Operators open this closure by hand at every cartridge change. It seals the top of a tube that holds a silicone cartridge under air at up to 7 bar. Datum: top of the tube.

- Tube: 56 mm outside, thread M56 x 1.5 over the top 12 mm. Below the thread, a relief of 53.8 mm diameter runs to 15 mm down. An O-ring of 2 mm cord sits in a groove 16.3 to 19 mm down, with its floor at 53.1 mm diameter.
- Cartridge: its rim, 46 to 49 mm across, stands 5 mm above the tube. Lengths vary from 3 mm shorter to 2 mm longer. The closure presses the cartridge on to a gasket below.
- The cartridge's wall is weak, so air must reach its outside as well as its inside.
- Air enters through a G1/8 fitting on top.
- If it is opened under pressure, the air must escape while the thread still holds.
- 300 a year.

Pressure on a 56.3 mm bore lifts this cap with 0.7 x 2,489 = 1,740 N, so how it opens matters as much as its strength.

The mouth is a plain 56.3 mm bore, 10 mm deep, that seals on the O-ring. The thread lies above it and engages about seven turns. Unscrewing lifts the mouth off the O-ring after nearly three turns, and more than four still hold. Through a plain thread, though, the air can't be counted on to escape within them: the thread's own play, some 0.2 mm² along 0.7 m of helix, takes about a minute to empty a spent cartridge, and a hand unscrews four turns in seconds. So the tube's designer is asked for two opposite slots milled down its thread, 3 mm wide, 2 mm deep and 12 mm long, with their edges broken, since the O-ring is slipped over them. They leave 1.2 mm clear beneath the cap's thread, 2 x 3 x 1.2 = 7 mm² in all, and end in the tube's relief; from there the air leaves through the mouth's play round the tube, 0.15 mm or 26 mm². That lets the 0.37 litres in a spent cartridge down from 7 bar in about a second. The cap's own shape suits the slots as it is, but it goes into use only on a tube that has them.

The roof bears on the cartridge's rim, and the thread lets it follow the different lengths. Two 5.5 mm spot-faces, 1 mm deep, cross the rim and let air pass to the outside of the cartridge.

It is turned from 6061 bar, 60 mm across and 33 mm high, then tumbled and anodised. The wall is thinnest under the upper of two outside grooves, 1.45 mm, where the hoop stress is 0.7 x 56.3 / 2.9 = 14 MPa. The 6 mm roof gives the G1/8 thread over six turns.

CAD program (CadQuery, mm):

```python
"""Holder cap. z = 0 is its mouth, 22 mm below the top of the tube; z points up."""

import cadquery as cq

BOTH = (-1, 1)
G18 = 9.728  # ISO 228 G1/8; its PTFE tape or sealing ring isn't drawn
LEAD_IN, RELIEF_OVER = 0.5, 0.3  # chamfer of a bore; an inside relief over its thread's diameter
TUBE_D = 56
RELIEF_L = 3
CAP_D = 60
CAP_H = 33
CAP_ROOF = 6
CAP_GROOVES = (11, 23)
CAP_GROOVE = (1.5, 0.4)
CAP_MOUTH = 10
MOUTH_LEAD = 1.2
BYPASS_D, BYPASS_DEEP, BYPASS_R = 5.5, 1, 23.75  # air passes the cartridge's rim, so that its thin wall has the same pressure on both sides


def turn(*profile):
    """Revolves (diameter, z) points about z."""
    return (
        cq.Workplane("XZ")
        .polyline([(d / 2, z) for d, z in profile])
        .close()
        .revolve(360, (0, 0, 0), (0, 1, 0))
    )


roof = CAP_H - CAP_ROOF
relief_d = TUBE_D + RELIEF_OVER

cap = turn((0, 0), (CAP_D - 1, 0), (CAP_D, 0.5), (CAP_D, CAP_H - 1), (CAP_D - 2, CAP_H), (0, CAP_H))
for z in CAP_GROOVES:
    groove = (
        cq.Workplane("XY", origin=(0, 0, z))
        .circle(CAP_D / 2 + 1)
        .circle(CAP_D / 2 - CAP_GROOVE[1])
        .extrude(CAP_GROOVE[0])
    )
    cap = cap.cut(groove)

# A bore from z = 0 with a gentle lead-in for an O-ring.
bore = turn(
    (0, 0),
    (relief_d + 2 * LEAD_IN, 0),
    (relief_d, MOUTH_LEAD),
    (relief_d, CAP_MOUTH),
    (TUBE_D, CAP_MOUTH),
    (TUBE_D, roof - RELIEF_L - 1),
    (relief_d, roof - RELIEF_L - 1),
    (relief_d, roof),
    (0, roof),
)
cap = cap.cut(bore)

cap = cap.faces(">Z").workplane(origin=(0, 0, CAP_H)).hole(G18)

bypass = (
    cq.Workplane("XY", origin=(0, 0, roof))
    .pushPoints([(i * BYPASS_R, 0) for i in BOTH])
    .circle(BYPASS_D / 2)
    .extrude(BYPASS_DEEP)
)
result = cap.cut(bypass)
```
